- Output spindle of a balancing machine's gearbox. It turns a sliding nose that reaches out to the rotor. Lengths in mm from its tail face.
- Bearings: 6210 at 0 to 20, 6212 at 251 to 273. Lip seal for 60 mm at 287 to 295.
- Two gears with 70 mm bores and 40 mm hubs, keys 20 x 12 x 36. Their inner faces lie at 107 and 202, their hubs point outward.
- Nose: a 38 mm shank whose inner end moves between 217 and 287. Its flange comes back to 363.
- A 10 mm wide drive key at 306 to 354 joins nose, spindle and an angle dial (60 mm bore, 332 to 362).
- Opposite the key, at 350, the 7 mm dog point of an M10 screw in the dial enters the spindle. It keeps the slack dial from sliding off.
- The dial's slit hub squeezes the spindle's last 17 mm to clamp the nose anywhere, against 5 kN endwise.
- Peak torque 386 N m, up to 1,500 r/min; unbalance would disturb the measurement.
- Oil inside, metal dust outside.
- 60 a year.

The nose decides the thickness. Its 38 mm bore leaves an 11 mm wall under the 60 mm front journal, and 386 N m twists the closed ring at its undercut with 386,000 / 33,000 = 12 N/mm². The bore is 150 mm deep, which leaves 5 mm behind the nose when it is drawn right back.

From the front the diameter steps from 60 to 70 to a 78 mm collar, so each gear slides on from its own end, meets the collar and is held by a circlip. At the tail, a 59 mm step bears on the bearing's inner ring alone; the 70 mm seat would reach past it.

A closed ring 11 mm thick would hardly yield to the dial's hub. Four slits, 3 mm wide and 45 mm long, turn the front end into a collet. The drive key passes through a slot in the wall, so one key turns nose and dial. One slit runs into this slot, so a single finger takes part of the key's load; that is to be tested at peak torque.

The spindle is turned from 42CrMo4. The seal's track is induction hardened against dust, the seats are ground, the bore is honed, and the spindle is balanced.

The part in CadQuery (millimetres):

```python
"""Spindle, along Z. Its tail face lies at z = 318, so the brief's lengths are z - 318."""

import math
import cadquery as cq

SLIP = 0.02  # clearance of spigots and keyed seats, off the shaft
RING_PRESS = 0.01  # interference of a bearing's turning ring: journal k6, or seat M7
QUENCH_R, SHOULDER_R = 0.5, 2  # inside corners of hardened pieces: grooves and key seats, free shoulders
UNDERCUT = (3, 0.6)  # beside ground seats: width, depth
CENTRE_D = 8  # centre holes, DIN 332 A
KEYS = {32: (10, 8, 5, 3.3), 38: (10, 8, 5, 3.3), 40: (12, 8, 5, 3.3), 50: (14, 9, 5.5, 3.8), 70: (20, 12, 7.5, 4.9)}  # DIN 6885: width, height, depth in shaft, in hub
CIRCLIPS = {  # DIN 471: groove, thickness, lug, back, plier hole, gap
    16: (15.2, 1, 3.7, 2.2, 1.7, 3.3), 20: (19, 1.2, 4, 2.6, 2, 3.6), 50: (47, 2, 6.9, 5.1, 2.5, 6.3), 70: (67, 2.5, 8.1, 6.6, 3, 7.7)}
FACE, GEAR_HUB, CLUSTER_L, SHIFT = 25, 40, 90, 55
STAGE_XS = (100, 400)  # left face of each stage's left fixed gear
STAGE_L = CLUSTER_L + SHIFT
SPINDLE_SEAT = 70
BEARINGS = {6208: (40, 80, 18), 6210: (50, 90, 20), 6212: (60, 110, 22), 6307: (35, 80, 21)}
TAIL_BEARING_X = 318
RIGHT_BEARING_X = 569
GEAR_KEY_L = 36
SPINDLE_END, NOSE_D, NOSE_BORE_X = 680, 38, 530
DRIVE_KEY_X = (624, 672)
COLLET_SLIT, COLLET_L = 3, 45  # four slits in the spindle
DIAL_SCREW_X = 668  # a dog point keeps the slack dial on the spindle
DOG_POINTS = {8: (5.5, 4), 10: (7, 5)}


def ring(inner, outer, z):
    return cq.Workplane("XY", origin=(0, 0, min(z))).circle(outer / 2).circle(inner / 2).extrude(abs(z[1] - z[0]))


def undercut(d, shoulder, way):
    """Room for the grinding wheel's corner, with rounded roots."""
    wide, deep = UNDERCUT
    return (
        ring(d - 2 * deep, d + 2 * deep, (shoulder, shoulder + way * wide))
        .edges(cq.selectors.RadiusNthSelector(0))
        .fillet(QUENCH_R)
    )


def key_seat(d, middle, length):
    width, _, depth, _ = KEYS[d]
    return (
        cq.Workplane("XZ", origin=(0, d / 2, 0))
        .center(0, middle)
        .slot2D(length, width, 90)
        .extrude(depth)
        .faces("<Y")
        .edges()
        .fillet(QUENCH_R)
    )


def gear_shoulders(stage):
    return [(STAGE_XS[stage] + FACE, -1), (STAGE_XS[stage] + STAGE_L - FACE, 1)]


tail, _, width = BEARINGS[6210]
journal, seat = BEARINGS[6212][0], SPINDLE_SEAT - SLIP
(left, _), (right, _) = gear_shoulders(1)

tail_r, neck_r, seat_r = (tail + RING_PRESS) / 2, (tail + 9) / 2, seat / 2
collar_r, journal_r = (SPINDLE_SEAT + 8) / 2, (journal + RING_PRESS) / 2
tail_shoulder = TAIL_BEARING_X + width
neck_end = tail_shoulder + 8

# A stepped shaft along Z with chamfered ends and shoulders
spindle = (
    cq.Workplane("XZ")
    .polyline([
        (0, TAIL_BEARING_X),
        (tail_r - 1.5, TAIL_BEARING_X),
        (tail_r, TAIL_BEARING_X + 1.5),
        (tail_r, tail_shoulder),
        (neck_r, tail_shoulder),
        (neck_r, neck_end),
        (seat_r - 1, neck_end),
        (seat_r, neck_end + 1),
        (seat_r, left),
        (collar_r - 0.5, left),
        (collar_r, left + 0.5),
        (collar_r, right - 0.5),
        (collar_r - 0.5, right),
        (seat_r, right),
        (seat_r, RIGHT_BEARING_X - 0.5),
        (seat_r - 0.5, RIGHT_BEARING_X),
        (journal_r, RIGHT_BEARING_X),
        (journal_r, SPINDLE_END - 1.5),
        (journal_r - 1.5, SPINDLE_END),
        (0, SPINDLE_END),
    ])
    .close()
    .revolve(360, (0, 0, 0), (0, 1, 0))
)
spindle = (
    spindle.edges("%CIRCLE")
    .filter(lambda e: abs(e.Center().z - neck_end) < 0.01 and e.radius() < neck_r + 0.1)
    .fillet(SHOULDER_R)
)

# Nose bore with its lead-in
spindle = spindle.cut(
    cq.Workplane("XY", origin=(0, 0, NOSE_BORE_X)).circle(NOSE_D / 2).extrude(SPINDLE_END - NOSE_BORE_X)
)
spindle = spindle.faces(">Z").edges(cq.selectors.RadiusNthSelector(0)).chamfer(1.0)

spindle = spindle.cut(undercut(tail, tail_shoulder, -1)).cut(undercut(journal, RIGHT_BEARING_X, 1))

centre_hole = cq.Solid.makeCone(
    CENTRE_D / 2, 0, CENTRE_D / 2 * math.sqrt(3), cq.Vector(0, 0, TAIL_BEARING_X), cq.Vector(0, 0, 1)
)
spindle = spindle.cut(cq.Workplane(obj=centre_hole))

# Key seats, undercuts and circlip grooves for the two fixed gears of a stage
floor, clip = CIRCLIPS[SPINDLE_SEAT][:2]
for shoulder, way in gear_shoulders(1):
    spindle = (
        spindle.cut(key_seat(SPINDLE_SEAT, shoulder + way * GEAR_HUB / 2, GEAR_KEY_L))
        .cut(undercut(SPINDLE_SEAT, shoulder, way))
        .cut(ring(floor, SPINDLE_SEAT, (shoulder + way * GEAR_HUB, shoulder + way * (GEAR_HUB + clip + 0.15))))
    )

# Drive key slot on +Y, dog point hole on -Y
low, high = DRIVE_KEY_X
spindle = spindle.cut(
    cq.Workplane("XZ").center(0, (low + high) / 2).slot2D(high - low, KEYS[NOSE_D][0], 90).extrude(-journal)
)
spindle = spindle.cut(
    cq.Workplane("XZ").center(0, DIAL_SCREW_X).circle(DOG_POINTS[10][0] / 2).extrude(journal)
)

# Collet slits
for x, y in ((COLLET_SLIT, 2 * journal), (2 * journal, COLLET_SLIT)):
    spindle = spindle.cut(
        cq.Workplane("XY", origin=(0, 0, SPINDLE_END - COLLET_L)).rect(x, y).extrude(COLLET_L)
    )

result = spindle
```
